A spring steers our wrapper toward the load. This part passes its pull to the kingpin and shows a sensor how far the steering has turned.

Zero is the top of the spacer that you sit on, at the kingpin's axis. The pin is 28 mm across there, with two flats 21 mm apart, parallel to the wheels' running direction, ending at +9 mm. Above come an M20 thread, washer and nut. The spring hooks on a separate 20 mm pin with a 12 x 7 mm spigot, 65 mm from the axis. With the wheels straight it stands to the right, 83° round from straight back. The hook pulls at +33 mm with 440 to 940 N.

The steering turns 75° anticlockwise from its inward stop. An inductive sensor at +5 mm faces the axis from 76 mm out; at the stop it is 68° clockwise from the spring's pin. It reads gaps of 0 to 6 mm, and must follow the first 40°. Stay within 85 mm of the axis. 300 a year.

Arm, hub and sensor target all lie in one plane, so one 10 mm plate does it, laser-cut from S235 and zinc plated with the spring's pin welded in. The plate stands 1 mm above the flats, so the nut clamps it and not the kingpin's shoulder.

The arm is 30 mm wide. Where it leaves the 56 mm hub, 940 N at 37 mm gives 35 N m on a section modulus of 1,500 mm³, or about 23 MPa. The hook pulls 28 mm above the plate's middle, which also twists the arm, with up to about 33 MPa of shear. The hole for the kingpin is a 28.3 mm circle with flats 21.3 mm apart, 7° off square to the arm, so that the pin lands where the spring wants it.

The target is a cam on the same plate: a 60° sector whose radius falls from 75 to 69.5 mm, about 0.09 mm a degree. The gap starts near 2 mm and reaches the sensor's 6 mm after roughly 45°. Beyond that there is no reading.

CAD program (build123d, mm):

```python
"""Steering crank. The spring pulls on its arm."""

import math
from build123d import *

def sin(angle):
    return math.sin(math.radians(angle))


def cos(angle):
    return math.cos(math.radians(angle))


def tan(angle):
    return math.tan(math.radians(angle))


STEER = 35
KING_NECK = 28
KING_FLATS = 21
CRANK_T = 10
CRANK_R = 65
CRANK_W = 30
CRANK_ANGLE = 48
CAM_FROM = 32
CAM_TO = -28
CAM_R = (75, 69.5)
CUT = Mode.SUBTRACT
ACROSS = {"x": Plane.YZ, "y": Plane.XZ, "z": Plane.XY}  # the sketch plane square to each axis
X, Y, Z = Vector(1, 0, 0), Vector(0, 1, 0), Vector(0, 0, 1)
ALONG = {"x": X, "y": Y, "z": Z}


def outline(*corners):
    """A face through corners (u, v) or (u, v, radius)."""
    ends = []
    for before, corner, after in zip(corners[-1:] + corners, corners, corners[1:] + corners[:1]):
        at = Vector(corner[:2])
        a, b = ((Vector(p[:2]) - at).normalized() for p in (before, after))
        if len(corner) > 2 and corner[2]:
            half, radius = a.get_angle(b) / 2, corner[2]
            ends.append((at + a * (radius / tan(half)), at + (a + b).normalized() * (radius / sin(half) - radius), at + b * (radius / tan(half))))
        else:
            ends.append((at,))
    arcs = [Edge.make_three_point_arc(*e) for e in ends if len(e) == 3]
    lines = [Edge.make_line(a[-1], b[0]) for a, b in zip(ends, ends[1:] + ends[:1]) if (a[-1] - b[0]).length > 1e-6]
    face = Face(Wire(arcs + lines))
    return face if face.normal_at().Z > 0 else -face


def rectangle(us, vs, radius=0):
    return outline((us[0], vs[0], radius), (us[1], vs[0], radius), (us[1], vs[1], radius), (us[0], vs[1], radius))


def about(middle, width):
    return middle - width / 2, middle + width / 2


def rounds(axis, centres, d, span, mode=Mode.ADD):
    """Cylinders along an axis."""
    middle = ALONG[axis] * (sum(span) / 2)
    with Locations(*[Plane(ACROSS[axis].from_local_coords(c) + middle, z_dir=ALONG[axis]) for c in centres]):
        Cylinder(d / 2, abs(span[1] - span[0]), mode=mode)


def holes(axis, centres, d, span=(-3000, 3000)):
    rounds(axis, centres, d, span, CUT)


CUT_PLAY = 0.3

cam = [(r * cos(a), r * sin(a)) for r, a in ((CAM_R[0], CAM_FROM), (sum(CAM_R) / 2, (CAM_FROM + CAM_TO) / 2), (CAM_R[1], CAM_TO))]
with BuildPart() as part:
    with BuildSketch():
        with BuildLine():
            ThreePointArc(*cam[::-1])
            Polyline(cam[0], (0, 0), cam[-1])
        make_face()
        add(rectangle(about(0, CRANK_W), (0, CRANK_R + CRANK_W / 2), 8))
        Circle(KING_NECK)
    extrude(amount=CRANK_T)
    with BuildSketch():
        Circle((KING_NECK + CUT_PLAY) / 2)
        Rectangle(2 * KING_NECK, KING_FLATS + CUT_PLAY, rotation=90 - CRANK_ANGLE - STEER, mode=Mode.INTERSECT)
    extrude(amount=CRANK_T, mode=CUT)
    holes("z", [(0, CRANK_R)], 12 + CUT_PLAY)

result = part.part
```
